Inside a fibre meter, spare 0.9 mm fibre and its joints need a home that an assembler can fill in plain view from the case's back. Keep every bend at 15 mm radius or more.

Datum: centre line, y toward the ports, z from the back. Rear shell's inner face: z 2.2, x ±35.8. Circuit board: z 22.3. Battery bay ends at y −21.7, but up to z 3.6 its door's rim and tongues reach y −20.2; case posts, 7.8 across, at (±29.5, 56). Fixing: 2.2 × 9.5 screws through the board at (±31.7, 47.5) and (±31.7, −14.5), needing 4.9 mm of thread beyond its 1.6 mm.

To hold: one coupler 3 × 30, one splitter 3.8 × 30, six splice sleeves 2.4 × 25. Tails arrive from two plugs (x ±18.2, y 36, z 12.3 to 19.7) and three photodiodes (x 0, ±9, y 13, z 19). 10,000 a year.

Bend radius rules the shape. Spare turns lie in a lane 4 mm wide and 7.8 mm deep, between an outer rim and a drum of 15 mm radius, so fibre pulled tight cannot bend below the limit there. Twelve tabs keep the turns in; each leaves a gap of about 1.2 mm or more for the 0.9 mm fibre to slip through.

The tray is moulded in ABS without slides. A window through the deck behind each tab lets the core form its underside.

The two tabs on the drum's own wall start at 14.65 mm radius, because draft takes the wall back to about 14.85 mm at their height. Started at 14.85 mm, they would barely touch it and break off; so they and their windows sit 0.2 mm further toward the drum.

The deck, at z 10.4 to 11.7, passes under the plugs. Their tails come through two slots, and the photodiodes' through the hollow drum and its open side. Two combs grip the splice sleeves in 2.3 mm slots, 0.1 mm tight, and give coupler and splitter 0.2 mm of room for glue.

Four hollow legs stand on the board, clear of the lane. Their 3 mm floors leave the screws the 4.9 mm of thread asked for.

CAD program (CadQuery, mm):

```python
"""Fibre tray."""

import cadquery as cq

WALL = 2.2
RIB = 1.2
BOARD_Z = 22.3
CLEAR = 2.5
POST_D = 7.2
POST_BORE = 4.7
LEG_FLOOR = 3
TRAY_SCREWS = [(s * 31.7, y) for y in (47.5, -14.5) for s in (-1, 1)]
BEND_R, LANE, DRUM_X, DRUM_Y, TURN_Y = 15, 4, 14.5, 32.5, 0.7  # the track's corners lie about DRUM_Y and TURN_Y
TRAY_Z, DECK_Z, TRAY_T, TRAY_DRAFT = WALL + 0.4, 10.4, 1.3, 1  # the rear shell is its lid
TAB_L, TAB_W, TAB_T, PORT_SLOT = 2.8, 3, 1, (26.8, 15.5)
TABS = [(DRUM_Y, BEND_R + LANE - TAB_L / 2, (0, 45, 90)), (TURN_Y, BEND_R + LANE - TAB_L / 2, (0, -45)), (DRUM_Y, BEND_R + TAB_L / 2 - 0.2, (-90,))]  # corner, radius, angles; the 0.2 roots the drum's tabs in its drafted wall
TUBE_Z = 8.2
COUPLER_Y = 5.5
COUPLER_D = 3
SPLITTER_Y = 10.3
SPLITTER_D = 3.8
SPLICE_YS = [-16 + 3.5 * k for k in range(6)]
SPLICE_D = 2.4
SPLICE_GRIP = 0.1
COMB_X, COMB_H = 8, 4


def up(z):
    return cq.Workplane("XY", origin=(0, 0, z))


def span(a, b):
    return (a + b) / 2, abs(b - a)


def track(z, radius, south):
    """The outline that lies this far outside the centres of the fibre track's corners."""
    y, length = span(south, DRUM_Y)
    plane = up(z).center(0, y)
    if south == DRUM_Y:
        return plane.slot2D(2 * (DRUM_X + radius), 2 * radius)
    return plane.rect(2 * DRUM_X, length).offset2D(radius)


def tab_places():
    return [
        cq.Location((s * DRUM_X, y, 0), (0, 0, 1), 90 + s * (angle - 90)) * cq.Location((r, 0, 0))
        for s in (-1, 1)
        for y, r, angles in TABS
        for angle in angles
    ]


def make_fibre_tray():
    """Open toward the back, so that the fibres are laid in sight once it is screwed down."""
    depth, rim = DECK_Z - TRAY_Z, BEND_R + LANE
    (x, north), (_, south) = TRAY_SCREWS[1::2]
    tray = (
        up(DECK_Z)
        .center(0, span(south, north)[0])
        .rect(2 * x + POST_D, north - south + POST_D)
        .extrude(TRAY_T)
        .edges("|Z")
        .fillet(POST_D / 2)
    )

    # The spare turns lie between the rim and the drum, which limits their bends
    for radius, south in ((rim + TRAY_T, TURN_Y), (BEND_R, DRUM_Y)):
        outer = track(DECK_Z + TRAY_T, radius, south).extrude(-(depth + TRAY_T), taper=TRAY_DRAFT)
        inner = track(TRAY_Z, radius - TRAY_T + 0.1, south).extrude(
            depth + TRAY_T * (south == DRUM_Y), taper=TRAY_DRAFT
        )
        tray = tray.union(outer).cut(inner)
    tray = tray.cut(
        up(TRAY_Z).center(0, DRUM_Y + BEND_R).rect(2 * DRUM_X, LANE).extrude(depth, taper=TRAY_DRAFT)
    )
    for s in (-1, 1):
        tray = tray.cut(
            up(DECK_Z).center(s * PORT_SLOT[0], PORT_SLOT[1]).slot2D(11, 5, -55 * s).extrude(TRAY_T)
        )

    # Tabs keep the turns in their lane
    tab = up(TRAY_Z).rect(TAB_L + 0.3, TAB_W).extrude(TAB_T).val()
    window = (
        up(DECK_Z + TRAY_T)
        .rect(TAB_L + 0.4, TAB_W + 0.8)
        .extrude(-(DECK_Z + TRAY_T - TRAY_Z - TAB_T), taper=TRAY_DRAFT)
        .val()
    )
    for place in tab_places():
        tray = tray.union(cq.Workplane(obj=tab.moved(place)))
    for place in tab_places():
        tray = tray.cut(cq.Workplane(obj=window.moved(place)))

    # Two combs grip the six splice sleeves, and bed coupler and splitter
    y, length = span(TURN_Y - rim - 0.5, DRUM_Y - rim)
    tray = tray.union(
        up(DECK_Z)
        .pushPoints([(-COMB_X, y), (COMB_X, y)])
        .rect(RIB, length)
        .extrude(-COMB_H, taper=TRAY_DRAFT)
    )
    for y, d in (
        (COUPLER_Y, COUPLER_D + 0.2),
        (SPLITTER_Y, SPLITTER_D + 0.2),
        *((y, SPLICE_D - SPLICE_GRIP) for y in SPLICE_YS),
    ):
        tray = tray.cut(
            cq.Workplane("YZ")
            .center(y, TUBE_Z - COMB_H / 2)
            .slot2D(COMB_H + d, d, 90)
            .extrude(COMB_X + RIB, both=True)
        )

    # Hollow legs stand on the board
    screws = up(DECK_Z).pushPoints(TRAY_SCREWS)
    legs = screws.circle(POST_D / 2 - 0.1).extrude(BOARD_Z - DECK_Z, taper=TRAY_DRAFT)
    bores = (
        up(DECK_Z)
        .pushPoints(TRAY_SCREWS)
        .circle(POST_BORE / 2)
        .extrude(BOARD_Z - DECK_Z - LEG_FLOOR, taper=TRAY_DRAFT)
    )
    holes = up(DECK_Z).pushPoints(TRAY_SCREWS).circle(CLEAR / 2).extrude(BOARD_Z)
    return tray.union(legs).cut(bores).cut(holes)


result = make_fibre_tray()
```
